- Keeps the sliding tube of a finder telescope from being pulled out, and steadies its inner end.
- Datum: the sliding tube's front end. The tube is 15 mm outside and 12.8 mm inside, with a 0.5 mm pitch outside thread that runs 5.5 mm back from the datum.
- It moves lengthwise inside a body with an 18.5 mm bore.
- When drawn out, it must meet the flat end of a guide bush whose bore is 15.2 mm.
- Light passes through toward the eye; the opening may not be smaller than the tube's, and glare is unwelcome.
- Load: 12.5 N when the product is lifted by the finder's eyepiece.
- The tube is cut from 15 mm stock. The bush goes onto it from its rear end.
- Dry indoor use; 800 pieces yearly.

A lip in one piece with the tube would mean turning the whole tube down from thicker stock, so a separate ring screws onto its end. It is turned from free-cutting brass C360 and blackened against glare.

The outside is 18.3 mm, which leaves 0.2 mm of play in the body, so the ring also guides the tube. It overlaps the bush's end by 1.55 mm all round, about 80 mm², and 12.5 N on that is negligible.

The thread is 4.5 mm long, with a relief at the bottom. Ahead of it a nose 1.5 mm long narrows to 12.8 mm. That makes a shoulder for the tube's end to seat on, and the opening matches the tube's, so no light is lost. The wall outside the relief is 1.55 mm. The front edge has a 0.3 mm chamfer, so that it enters the body without catching.

The part in FreeCAD (millimetres):

```python
"""Stop lip."""

import FreeCAD as App
import Part
from FreeCAD import Vector

TUBE_PLAY = 0.2
RELIEF = 1.2  # how the tube threads end
BREAK = 0.3
DRAW_D = 15
LIP_GRIP, LIP_NOSE = 4.5, 1.5
FINDER_BORE = 18.5
FINDER_DRAW_BORE = 12.8

bottom = Vector(0, 0, -LIP_NOSE)
lip = Part.makeCylinder((FINDER_BORE - TUBE_PLAY) / 2, LIP_NOSE + LIP_GRIP, bottom)
rim = [e for e in lip.Edges if abs(e.CenterOfMass.z - bottom.z) < 1e-6]
lip = lip.makeChamfer(BREAK, rim)

bore = Part.makeCylinder(FINDER_DRAW_BORE / 2, LIP_NOSE + LIP_GRIP, bottom)
thread = Part.makeCylinder(DRAW_D / 2, LIP_GRIP)

# a plain thread: bored, with a relief where it ends at a shoulder
relief = Part.makeCylinder((DRAW_D + 0.2) / 2, RELIEF)

result = lip.cut(bore).cut(thread).cut(relief).removeSplitter()
Part.show(result)
```
